- Job: fixes the foot of a robot arm to a welding table.
- Datum: the arm's vertical axis; x and y along the table's grid.
- Table below: Ø16 holes at every x and y of ±25, ±75, ±125 mm and so on. Fitted Ø16 bolts with 90° countersunk heads, Ø20, lock in them.
- Arm above: round foot, Ø190. Four M8 screws on Ø170, at 45° to x, reach 9 mm below the foot. Two Ø8 pins at x = ±60 mm locate it; the foot has a hole for one and a slot for the other.
- Table bolts must stay in reach with the arm in place.
- Load: 330 N m, tipping from any side or twisting about the axis.
- Room on the table: 240 x 380 mm.
- Indoors, among weld spatter. 4,000 a year.

The plate has to join two hole patterns that don't match. Bolt heads at y = ±75 would lie under the arm's foot or within about 1 mm of it, so I use the rows at y = ±125, four bolts in each. Their heads then clear the foot by 22 mm. That leads to 200 x 340 mm.

Tipped over its narrow side, the outer bolts are 150 mm apart: 330 / 0.15 = 2.2 kN, shared by two.

Thickness follows from the M8 screws. They reach down 9 mm, so 10 mm of 6061-T6 takes them in through threads and keeps their ends off the table. A flat outline with 4 mm corners is laser cut. The laser's edge is too rough for fits, so the bolt holes are drilled and reamed to 16, and the pin holes to 7.98 for a press fit. Countersinks bring the bolt heads flush.

CAD program (build123d, mm):

```python
"""Table plate."""

import math
from types import SimpleNamespace as Sizes
from build123d import *

PRESS = 0.02  # interference on diameter, of ground pins in reamed holes
PITCH = {2.5: 0.45, 3: 0.5, 4: 0.7, 5: 0.8, 6: 1, 8: 1.25}
TAP_DRILL = {2.5: 2.05, 3: 2.5, 4: 3.3, 5: 4.2, 6: 5, 8: 6.8}
PLATE = Sizes(x=200, y=340, t=10, corner=4, grid=50, row=125, bolt=16, head=20)  # for the fitted bolts of a system 16 welding table
BASE = Sizes(r=95, skirt=20, land=4.5, blend=25, bolt_r=85, bolt_seat=16, scallop_floor=26, scallop_r=8, scallop_blend=3, scallop_angle=55, pin_r=60, pin_d=8, pin_slot=2, pin_mouth=10)


def tan(angle):
    return math.tan(math.radians(angle))


def polar(r, angle, *z):
    return (r * math.cos(math.radians(angle)), r * math.sin(math.radians(angle)), *z)


def evenly(count, start=0):
    return [start + 360 * k / count for k in range(count)]


def chamfered(profile):
    """A closed outline of (r, z) corners; a third number chamfers that corner."""
    points = []
    for k, (r, z, *cut) in enumerate(profile):
        if not cut:
            points.append((r, z))
            continue
        for other in (profile[k - 1], profile[(k + 1) % len(profile)]):
            share = cut[0] / math.dist((r, z), other[:2])
            points.append((r + (other[0] - r) * share, z + (other[1] - z) * share))
    return points


def half_section(profile, plane=Plane.XZ, blends=()):
    """The sketch of a turned shape: about z, or about x on Plane.ZX. blends: corners, each with its radius."""
    with BuildSketch(plane) as section:
        with BuildLine():
            Polyline(*chamfered(profile), close=True)
        make_face()
        for corner, radius in blends:
            fillet(section.vertices().sort_by_distance((*corner, 0))[0], radius)
    return section.sketch


def turned(profile):
    with BuildPart() as piece:
        revolve(half_section(profile), Axis.Z)
    return piece.part


def hole(at, along, d, depth, **more):
    """A drilled hole; depth is that of its full diameter."""
    return dict(at=tuple(at), along=tuple(along), d=d, depth=depth, **more)


def tapped(at, along, m, engaged):
    """A tapped hole for a screw that goes in so far, or through a wall so thick."""
    thread = round(engaged + 2 * PITCH[m], 1)
    return hole(at, along, TAP_DRILL[m], round(thread + 1.7 * PITCH[m], 1), tap=m, tap_depth=thread)


def reamed(at, along, d, depth):
    return hole(at, along, round(d - 0.2, 1), depth, ream=d)


def drilled(holes):
    """What the drills, taps, reamers and countersinks take away."""
    tools = []
    for h in holes:
        r, depth = h.get("ream", h["d"]) / 2, h["depth"]
        side = [(r, 0), (r, depth)]
        if "tap" in h:
            side = [(h["tap"] / 2, 0), (h["tap"] / 2, h["tap_depth"]), (r, h["tap_depth"]), (r, depth)]
        if "countersink" in h:
            side = [(h["countersink"] / 2, 0), (side[0][0], h["countersink"] / 2 - side[0][0]), *side[1:]]
        point = 0 if h.get("flat") else h["d"] / 2 / tan(59)
        tools.append(Plane(h["at"], z_dir=h["along"]).location * turned([(0, 0), *side, (0, depth + point)]))
    return tools


BASE_BOLTS = evenly(4, 45)
TABLE_BOLTS = [((k - 1.5) * PLATE.grid, side * PLATE.row) for side in (-1, 1) for k in range(4)]


def plate_outline():
    with BuildSketch() as outline:
        RectangleRounded(PLATE.x, PLATE.y, PLATE.corner)
    return outline.sketch


def plate_holes():
    down = (0, 0, -1)
    return [*(hole((x, y, PLATE.t), down, PLATE.bolt - 0.5, PLATE.t + 2, ream=PLATE.bolt, countersink=PLATE.head) for x, y in TABLE_BOLTS),
            *(tapped(polar(BASE.bolt_r, a, PLATE.t), down, 8, PLATE.t) for a in BASE_BOLTS),
            *(reamed((side * BASE.pin_r, 0, PLATE.t), down, BASE.pin_d - PRESS, PLATE.t + 2) for side in (1, -1))]


with BuildPart() as plate:
    extrude(plate_outline(), PLATE.t)
    add(drilled(plate_holes()), mode=Mode.SUBTRACT)

result = plate.part
```
